The waist of our guide robot gets a black U-shaped trim that runs across the front and up both flanks to the arms. Heights are from the floor, x from the middle.

Below it is the white base shell, whose edge passes (0, 346), (70, 373) and (86, 399) and reaches the flank near height 420. Inside the U lies the white chest shell, 2.7 mm thick, with its edge through (0, 416), (60, 447), (90, 545) and (115, 672). Seams should be 0.3 mm and show no light. The torso's back half meets it at y = 0 on the flanks, with lips that reach 3 mm forward behind the trim at 450, 540 and 630, their outer ends 3.6 mm under the skin. A 47 mm hole for each arm is centred at height 700.

A sheet bracket, its front face at y -72, has 3.4 mm holes at (±32, 394). The skin there is at about y -90. It carries only a child's hand. 1,500 a year.

A separate black moulding gives a sharp colour edge without paint or masking. It is ABS, 2.7 mm thick, and draws straight forward.

The chest shell needs something behind its edge, or the 0.3 mm seam would show the inside. So the band carries a ledge that runs 8 mm under the chest shell, set 2.9 mm below the skin: the shell's 2.7 mm plus 0.2 of play. The ledge ends near height 655, before the arm hole. The chest seam above it, and the whole seams to the base shell and the back half, have no ledge, and their bare 0.3 mm would show light. So before the shells go together, these seams get strips of black film, 0.1 mm thick, 12 mm wide and cut to the curve, stuck inside with half their width past the edge: on the base shell for the lower seam, and on the flanks for the others. The half past the edge has no glue, so the base shell and the back half still come away from the trim. At the back half's lips the film is slit, not cut away, and closes round them.

Two 6 mm bosses reach back from the skin to the bracket's face at y -72. The screws come from inside, so none shows. They hold only the bottom of the U; the back half's lips stand behind the rear edges of the long flanks. A plain inner face would be 3.6 - 2.7 = 0.9 mm clear of the lips, too far to keep the flanks flush under a child's hand. So each flank has a rounded pad at each lip, 0.7 mm proud, which leaves 0.2 of play, half of it for the film. The pads run forward until they fade into the curve of the wall, so they draw with the rest. The lips alone wouldn't stop a flank's front edge from going in: reckoned as a flat strip 60 x 2.7 mm (J 394 mm4, G about 800 MPa), 150 mm of it twists by 0.21 rad under 10 N at height 600, 45 mm from the lips, and the edge sinks by nearly 10 mm. So the ledge is glued to the chest shell along its whole length, with a gap-filling acrylic adhesive for ABS, before the two go onto the bracket as one. The load then lies between the chest shell's screw at (67, 606) and the lips, about 100 mm apart. A flat strip of the same section (I 98 mm4, E about 2200 MPa), held at both ends, bends there by 10 x 100³ / (48 x 2200 x 98) = 1 mm, and both sides of the seam go in together. The tops of the flanks end just under height 700 and are cut to the arm holes' curve. The gate is at the bottom of the U, in the seam.

The model, in CadQuery:

```python
"""Band."""

import math
import cadquery as cq

BODY = [(62, 186, 186, 186, 2), (96, 185, 185, 185, 2), (134, 181, 181, 181, 2), (172, 174, 174, 174, 2),
        (214, 163, 163, 163, 2), (248, 151, 151, 151, 2), (286, 133, 133, 133, 2), (324, 115, 115, 115, 2),
        (362, 101, 101, 101, 2), (400, 94, 94, 94, 2), (435, 92.5, 92.5, 92.5, 2), (480, 96, 94, 91, 2.1),
        (530, 102, 98, 90, 2.2), (580, 108, 101, 91, 2.3), (630, 115, 101, 91, 2.3), (680, 121, 95, 88, 2.3),
        (715, 124, 86, 81, 2.3), (738, 123.5, 77, 73, 2.3), (752, 119, 69, 66, 2.3), (764, 109, 60, 58, 2.3),
        (778, 83, 48, 47, 2.2), (785, 53, 39, 39, 2.1), (793, 29, 29, 29, 2), (803, 15, 15, 15, 2)]
WALL = 2.7
SEAM = 0.3
DRAFT = 1
LAP = WALL + 0.2  # how deep a lapped edge lies under its neighbour
SHIELD_EDGE = [(0, 416), (21, 418.5), (40, 426), (60, 447), (76, 483), (90, 545), (105, 620), (115, 672), (127, 715), (140, 815)]
BAND_EDGE = [(0, 346), (23, 348), (44, 354), (70, 373), (86, 399), (96, 424), (130, 500), (200, 730)]
SHIELD_APEX = (0, 90, 500)
BAND_APEX = (0, 90, 365)
LEDGE_W, LEDGE_TOP = 8, 655  # the band's ledge under the torso front, which is glued to it
GUIDE_Z, GUIDE_DEPTH = (450, 540, 630), 3.6  # the lips of the torso's back: heights, and how deep their outer ends lie under the skin
PAD_D, SEAM_PLAY = 6, 0.2  # the band's pads at those lips, and the play between them
SHOULDER_Z = 700
PILOT_D = 2.35
BOSS_D = 6
FLOOR_T = 2.5
CHEST_Y = -72
BAND_BOSSES = [(-32, 394), (32, 394)]
ARM_HOLE = 47


def cone(at, way, d, length, draft=DRAFT):
    """A pin of diameter d at its start, which widens by the draft along its way."""
    end_radius = d / 2 + length * math.tan(math.radians(draft))
    return cq.Workplane(obj=cq.Solid.makeCone(d / 2, end_radius, length, cq.Vector(at), cq.Vector(way)))


def pilot(at, way, depth, d=PILOT_D):
    """The cored hole for an ST2.9 screw."""
    return cone(at, way, d, depth, -0.5)


def block(x0, x1, y0, y1, z0, z1):
    return cq.Workplane("XY").box(x1 - x0, y1 - y0, z1 - z0, centered=False).translate((x0, y0, z0))


def smooth(rows, step):
    """Rows at even steps, on curves that pass through the given ones without overshoot."""
    runs = [math.hypot(b[0] - a[0], b[1] - a[1], (b[2] - a[2]) / 2) for a, b in zip(rows, rows[1:])]
    rates = [[(v - u) / h for u, v in zip(a, b)] for a, b, h in zip(rows, rows[1:], runs)]
    slopes = [rates[0], *([2 * p * q / (p + q) if p * q > 0 else 0 for p, q in zip(a, b)] for a, b in zip(rates, rates[1:])), rates[-1]]
    out, count = [], round(sum(runs) / step)
    for i in range(count + 1):
        s, k = i * sum(runs) / count, 0
        while k < len(runs) - 1 and s > runs[k]:
            s, k = s - runs[k], k + 1
        t, h = s / runs[k], runs[k]
        out.append([(1 + 2 * t) * (1 - t) ** 2 * a + t * (1 - t) ** 2 * h * p + t * t * (3 - 2 * t) * b + t * t * (t - 1) * h * q
                    for a, b, p, q in zip(rows[k], rows[k + 1], slopes[k], slopes[k + 1])])
    return out


def inset(rows, depth):
    """The rows of the skin that lies this deep under the given one."""
    out = []
    for k, row in enumerate(rows):
        a, b = rows[max(k - 1, 0)], rows[min(k + 1, len(rows) - 1)]
        slopes = [(b[i] - a[i]) / (b[0] - a[0]) for i in (1, 2, 3)]
        steepest = max(slopes, key=abs)
        rise = depth * steepest / math.hypot(1, steepest)
        out.append([row[0] + rise, *(r + s * rise - depth * math.hypot(1, s) for r, s in zip(row[1:4], slopes)), row[4]])
    return [row for row in out if min(row[1:4]) > 1]


def outline(row, start, sweep):
    """One section of the front skin: an arc of it closed by its chord."""
    z, width, front, _, n = row
    count = 16
    points = []
    for k in range(count + 1):
        angle = math.radians(start + sweep * k / count)
        c, s = math.cos(angle), math.sin(angle)
        reach = (abs(c) ** n + abs(s) ** n) ** (-1 / n)
        points.append(cq.Vector(width * c * reach, front * s * reach, z))
    curve = cq.Edge.makeSpline(points, parameters=list(range(count + 1)))
    return cq.Wire.assembleEdges([curve, cq.Edge.makeLine(points[-1], points[0])])


def body_at(z):
    rows = smooth(BODY, 3)
    a, b = next((a, b) for a, b in zip(rows, rows[1:]) if b[0] >= z or b is rows[-1])
    return [u + (v - u) * min((z - a[0]) / (b[0] - a[0]), 1) for u, v in zip(a, b)]


def skin_y(x, z):
    """Where the front of the torso lies."""
    _, width, front, _, n = body_at(z)
    return -front * max(1 - abs(x / width) ** n, 0) ** (1 / n)


def torso_skin(depth=0):
    """The front half of the torso, which runs a little past the seam."""
    rows = [row for row in inset(smooth(BODY, 13), depth) if row[0] > 322]
    return cq.Workplane(obj=cq.Solid.makeLoft([outline(row, -195, 210) for row in rows]))


def panel(edge, apex, grow=0, back=12):
    """All that lies inside a U-shaped edge on the torso's front; its flanks lean to the apex."""
    apex = cq.Vector(apex)
    half = [apex + (cq.Vector(x, skin_y(x, z), z) - apex) * (apex.y / (apex.y - skin_y(x, z))) for x, z in edge]
    points = [cq.Vector(-p.x, 0, p.z) for p in half[:0:-1]] + [cq.Vector(p.x, 0, p.z) for p in half]
    ways = [(points[min(k + 1, len(points) - 1)] - points[max(k - 1, 0)]).normalized() for k in range(len(points))]
    points = [p + cq.Vector(w.z, 0, -w.x) * grow for p, w in zip(points, ways)]
    wires = []
    for y in (back, -125):
        spots = [apex + (p - apex) * (1 - y / apex.y) for p in points]
        wires.append(cq.Wire.assembleEdges([cq.Edge.makeSpline(spots), cq.Edge.makeLine(spots[-1], spots[0])]))
    return cq.Workplane(obj=cq.Solid.makeLoft(wires, True))


def shell_boss(x, z, end):
    """A boss that reaches from the torso shell to y = end, and its cored hole."""
    length = abs(skin_y(x, z) - end)
    return cone((x, end, z), (0, -1, 0), BOSS_D, length + 3, 0.7), pilot((x, end, z), (0, -1, 0), min(length - WALL - 0.6, 16))


def band_outside():
    lap = panel(SHIELD_EDGE, SHIELD_APEX, SEAM).cut(torso_skin(LAP))
    return torso_skin().cut(lap).cut(panel(SHIELD_EDGE, SHIELD_APEX, -LEDGE_W))


def band_inside():
    bosses = [shell_boss(x, z, CHEST_Y) for x, z in BAND_BOSSES]
    below = block(-220, 220, -140, 5, -400, 0).rotate((0, 0, 0), (1, 0, 0), -3).translate((0, 0, LEDGE_TOP))
    ledge = panel(SHIELD_EDGE, SHIELD_APEX, WALL).intersect(below)

    part = panel(BAND_EDGE, BAND_APEX, -SEAM).cut(torso_skin(WALL))
    part = part.union(ledge.cut(torso_skin(LAP + FLOOR_T)))
    for z in GUIDE_Z:  # pads for the back's lips, which fade into the wall; their draft brings them to full size at the lips' tips
        middle = body_at(z)[1] - GUIDE_DEPTH + SEAM_PLAY + PAD_D / 2
        for s in (-1, 1):
            part = part.union(cone((s * middle, 0, z), (0, -1, 0), PAD_D - 0.1, 30))
    part = part.intersect(block(-220, 220, -140, -SEAM / 2, 300, SHOULDER_Z - 2))
    for boss, _ in bosses:
        part = part.union(boss)
    for _, hole in bosses:
        part = part.cut(hole)

    # Openings for the arm hubs, half in the front and half in the back.
    arm_hole = cq.Workplane("YZ", origin=(100, 0, SHOULDER_Z)).circle(ARM_HOLE / 2).extrude(40)
    return part.cut(arm_hole).cut(arm_hole.mirror("YZ"))


outside = band_outside()
inside = band_inside()

result = outside.intersect(inside)
```
